Spray nozzles with a fine thread have to fit a sprinkler base that ends in a pipe thread. This part joins them, and the user grips it by hand.

Measured from the top of the base's hexagon:
- a G1/2 male thread reaches 11.8 mm up;
- above it a plain flat nose ends at 14.9 mm;
- a rubber washer, 19 x 12.5 mm and 2 mm thick, seals on the nose, squeezed by a fifth. It must stay in this part when that is unscrewed.

The nozzle:
- has a 15.3 mm male thread, 27 to the inch, on a stub that ends 5.8 mm below a 16.1 mm ring;
- carries a filter whose 13.9 mm flange, 1.6 mm thick, lies under the stub. The flange must be clamped before the ring touches anything;
- has a filter basket, 11.2 mm across at its top, that hangs down through this part.

Pressure is 4.5 bar. Outdoors. 200,000 a year.

Both joints seal on flat faces, so those faces set the shape. It is an ABS moulding whose two core pins form the seats and meet in the throat between them. Both inside threads are cut afterwards, and the gate sits at the foot of the grip, away from the seats.

The lower floor is 12.3 mm deep. The bore behind the pipe thread is a little smaller than the washer and holds it.

The upper seat lies 7.1 mm below the top. Stub and flange together measure 5.8 + 1.6 = 7.4 mm, so the flange is clamped with 0.3 mm still open under the nozzle's ring. The throat between the seats is 11.8 mm, which lets the basket through.

Outside, a 26.8 mm grip with 44 grooves covers the pipe thread. It narrows in a hollow flank to 20 mm at the nozzle, where the wall outside the fine thread is still about 2.3 mm. Grooves and flank draw along the axis.

CAD program (FreeCAD, mm):

```python
"""Adapter. Heights run up from its lower end, which stands 4.2 mm above the top of the base's hexagon.
Only STUB, STUB_THREAD and FILTER_SEAT are measured from the adapter's top face."""

from math import radians, sin, tan
import FreeCAD as App
import Part
from FreeCAD import Vector


class Thread:
    def __init__(self, d, pitch, angle, depth, flat):
        self.d, self.pitch, self.angle, self.depth, self.flat = d, pitch, angle, depth, flat


PIPE = Thread(20.955, 1.814, 55, 1.16, 0.3)  # G1/2 (ISO 228)
NOZZLE = Thread(15.3, 0.941, 60, 0.5, 0.18)  # spray nozzle thread, 27 an inch
PLAY, DRAFT = 0.05, 0.01  # by which a thread's radius lies under or over its size; slope of a cored bore
NIPPLE_BARE = 4.2
UPPER_TURNS = 6.5
ADAPTER_H, GRIP_R, GRIP_START, GRIP_H, FLANK_R, ADAPTER_NECK_R, ADAPTER_RIBS = 22, 13.4, 1.5, 11.8, 11.8, 10, 44
ADAPTER_FLOOR, THROAT_R = 12.3, 5.9
STUB = -5.5
STUB_THREAD = -4.8
STUB_TURNS = 4.5
STEP_ANGLE = 228
FILTER_T = 1.6
FILTER_SEAT = STUB - FILTER_T
ADAPTER_GROOVE = PIPE, PIPE.pitch - NIPPLE_BARE, UPPER_TURNS - 0.5
NECK_GROOVE = NOZZLE, ADAPTER_H + STUB_THREAD - NOZZLE.pitch, STUB_TURNS + 2
ORIGIN, Z_AXIS = Vector(0, 0, 0), Vector(0, 0, 1)


def outline(*corners):
    """A half section through corners (radius, height); a third number rounds that corner."""
    points = [Vector(corner[0], 0, corner[1]) for corner in corners]
    bends = []
    for i, corner in enumerate(corners):
        p = points[i]
        if len(corner) == 3:
            radius = corner[2]
            a = (points[i - 1] - p).normalize()
            b = (points[(i + 1) % len(points)] - p).normalize()
            half = a.getAngle(b) / 2
            reach = radius / tan(half)
            middle = p + (a + b).normalize() * (radius / sin(half) - radius)
            bends.append((p + a * reach, middle, p + b * reach))
        else:
            bends.append((p,))
    edges = []
    for previous, bend in zip(bends[-1:] + bends[:-1], bends):
        edges.append(Part.LineSegment(previous[-1], bend[0]).toShape())
        if len(bend) == 3:
            edges.append(Part.Arc(*bend).toShape())
    return Part.Wire(edges)


def helical(section, lead, turns):
    """A section in the XZ plane, screwed right-handed about Z, half a turn to a solid."""
    path = Part.Wire(Part.makeHelix(lead, lead / 2, 10))
    half = path.makePipeShell([section], True, True)
    return [half.rotated(ORIGIN, Z_AXIS, k * 180).translated(Vector(0, 0, k * lead / 2)) for k in range(round(2 * turns))]


def bore_r(thread):
    return thread.d / 2 - thread.depth + PLAY


def vee(thread, tip_r, base_r, flat, z, turns):
    """Turns of that thread's form from height z upward, with a flat at their tip."""
    base = flat + 2 * tan(radians(thread.angle / 2)) * abs(base_r - tip_r)
    return helical(outline((base_r, z - base / 2), (tip_r, z - flat / 2), (tip_r, z + flat / 2), (base_r, z + base / 2)), thread.pitch, turns)


def groove(thread, z, turns):
    """An inside thread, to be taken from a hole of bore_r."""
    return vee(thread, thread.d / 2 + PLAY, bore_r(thread) - 0.08, thread.flat, z, turns)


def cored(thread, mouth, floor):
    """Corners of the drafted hole for an inside thread, from its chamfered mouth to its floor."""
    r, depth = bore_r(thread), abs(floor - mouth)
    return [(thread.d / 2 + 0.15, mouth), (r + DRAFT * depth, mouth + (floor - mouth) * thread.depth / depth), (r, floor)]


def flutes(count, d, start, end):
    """Round rods from (radius, height) start to end, evenly spaced about Z: grip ribs or grooves."""
    a, b = Vector(start[0], 0, start[1]), Vector(end[0], 0, end[1])
    rod = Part.makeCylinder(d / 2, (b - a).Length, a, b - a)
    return [rod.rotated(ORIGIN, Z_AXIS, (k + 0.5) * 360 / count) for k in range(count)]


threaded = True

seat = ADAPTER_H + FILTER_SEAT
profile = outline((GRIP_R - 1.3, 0), (GRIP_R, GRIP_START), (GRIP_R - 0.2, GRIP_H), (FLANK_R, GRIP_H + 0.3), (ADAPTER_NECK_R + 0.1, GRIP_H + 3.8, 12), (ADAPTER_NECK_R - 0.05, ADAPTER_H, 0.9),
                  *cored(NOZZLE, ADAPTER_H, seat), (THROAT_R, seat), (THROAT_R - 0.05, ADAPTER_FLOOR), *cored(PIPE, 0, ADAPTER_FLOOR)[::-1])
adapter = Part.Face(profile).revolve(ORIGIN, Z_AXIS, 360)
adapter = adapter.cut(flutes(ADAPTER_RIBS, 1.2, (GRIP_R + 0.15, 0), (GRIP_R - 0.15, GRIP_H + 1)))
if threaded:
    adapter = adapter.cut(groove(*ADAPTER_GROOVE))
    adapter = adapter.cut([half.rotated(ORIGIN, Z_AXIS, STEP_ANGLE) for half in groove(*NECK_GROOVE)])

result = adapter
Part.show(result)
```
